In the rocking frame of a wheel module, one cheek stands on each side and carries a wheel on a stub axle. All sizes are from the axle's centre on the cheek's outer face. The axle has a 196 mm flange, a 100 mm spigot 20 long, and eight M20 screws on a 156 mm circle. A motor plate is held by four M16 screws at 156 and 200 mm along the cheek, at heights of -53 and +23 mm. A jack screw on that plate bears on the cheek's end, 78 mm up. Two cross beams, 70 mm thick and 200 high, meet the inner face with their middles 185 mm to either side. A barrel with flats stands 75.5 mm inward from the outer face, and the cheek must meet it after about 3° of rocking. The rocking axis runs along the cheek, at the axle's height and 176 mm inward. The wheel presses up with 199 kN, 224 mm outside the cheek. Needed: 96 a year.

The wheel's overhang twists the cheek. About its mid-thickness the torque is 199 kN x 0.259 m = 52 kN m, half of it toward each beam. In a 200 x 70 section that gives about 100 MPa of shear, which S355 carries well. The 70 mm also leave 5.5 mm to the barrel's flat, so the cheek's lower edge, 100 mm below the axle, touches it at just over 3°.

A plain flat bar does this: it is sawn to 450 mm, which covers both beams, and welded to them. The accurate features come after welding, so that both axles are in line. These are a seat 204 mm wide, milled 1 mm deep across the bar for the flange, and a bore of 100 mm, 23 deep, for the spigot. The eight M20 threads go right through, which gives full engagement. The four M16 threads are drawn through too, but once the bar is welded the beams close them from behind. They are therefore tapped blind, 40 mm deep, which is enough for screws that reach 30 mm into the cheek.

The model, in OpenSCAD:

```openscad
// Cheek. Own origin on the axle, z = 0 on the outer face.

$fn = 96;
eps = 0.01;

CHEEK_IN = 106;
CHEEK_T = 70;
CHEEK_L = 450;
ROCKER_H = 200;
CHEEK_OUT = CHEEK_IN + CHEEK_T;
FLANGE_X = CHEEK_OUT - 1;
FLANGE_D = 196;
SPIGOT_D = 100;
SPIGOT_L = 20;
AXLE_SCREWS = ring(78, 8, 22.5);
CHEEK_SEAT = FLANGE_D + 8;
DRIVE_BOLTS = corners(22, 38, [178, -15]);

function polar(radius, angle) = radius * [cos(angle), sin(angle)];

function ring(radius, count, start = 0) =
    [for (k = [0 : count - 1]) polar(radius, start + 360 * k / count)];

function corners(u, v, centre = [0, 0]) =
    [for (a = [-1, 1], b = [-1, 1]) centre + [a * u, b * v]];

// Box centred in x and y, with its top at z = 0
module hanging_box(x, y, z) {
    translate([-x / 2, -y / 2, -z])
        cube([x, y, z]);
}

module tapped(size) {
    translate([0, 0, -CHEEK_T - eps])
        cylinder(d = size, h = CHEEK_T + 2 * eps);
}

difference() {
    hanging_box(CHEEK_L, ROCKER_H, CHEEK_T);

    // Flange seat
    seat_depth = CHEEK_OUT - FLANGE_X;
    translate([0, 0, eps])
        hanging_box(CHEEK_SEAT, ROCKER_H + 2 * eps, seat_depth + eps);

    // Spigot bore
    translate([0, 0, -SPIGOT_L - 3])
        cylinder(d = SPIGOT_D, h = SPIGOT_L + 3 + eps);

    for (p = AXLE_SCREWS)
        translate(p) tapped(20);

    for (p = DRIVE_BOLTS)
        translate(p) tapped(16);
}
```
